An instrument cover has a glass window sealed by an O-ring. Your part goes in from behind and keeps the glass pressed on that seal. Take the glass's rear face as zero and measure backward.

- Glass: 118 mm across, 5 mm thick. The opening in front of it is 96 mm.
- Cover: a shoulder at zero, 118.6 mm inside. Behind it the wall is cleared for 3 mm, then threaded M122 x 1.5 for another 11.4 mm.
- The O-ring is squeezed correctly when the glass's rear face is level with the shoulder.
- Screw heads on the dial come within 8.2 mm of the glass, at 50 to 56 mm radius.

It has to be removable to change a broken glass, and it shouldn't be seen from the front. The cover is aluminium, used outdoors to IP65. 2,000 a year.

The shoulder already marks the right squeeze, so the ring only has to be screwed in until it stops there. Overtightening then can't load the glass further. The contact is a narrow band, about 0.7 mm wide, between the shoulder's bore and the ring's chamfer.

It is turned from 6061-T6 tube, which expands with the cover, and threaded M122 x 1.5 over its whole 7.5 mm length. The first 3 mm enters the cleared zone, so 4.5 mm of thread bites, or three turns. The screw heads stay 0.7 mm away, which rules out a much thicker ring.

The bore is 104 mm. The ring therefore overlaps the glass by 7 mm all round, yet hides behind the 96 mm opening.

Two 4 mm holes on a 112 mm circle take a pin spanner, so a broken glass can be changed. The leading edge has a 1 mm chamfer to help the fine thread start.

CAD program (FreeCAD, mm):

```python
"""Window ring. z = 0 is its rear end; the face at z = 7.5 meets the glass and the shoulder, the brief's zero."""

import FreeCAD as App
import Part
from FreeCAD import Vector

EDGE = 1
RING_M, RING_T, RING_BORE, RING_HOLE, RING_HOLE_R = 122, 7.5, 104, 4, 56

ring = Part.makeCylinder(RING_M / 2, RING_T)
top_edges = [e for e in ring.Edges if e.BoundBox.ZMin > RING_T - 0.01]
ring = ring.makeChamfer(EDGE, top_edges)
ring = ring.cut(Part.makeCylinder(RING_BORE / 2, RING_T + 2, Vector(0, 0, -1)))
for x in (RING_HOLE_R, -RING_HOLE_R):  # for a pin spanner
    ring = ring.cut(Part.makeCylinder(RING_HOLE / 2, RING_T + 2, Vector(x, 0, -1)))

result = ring
Part.show(result)
```
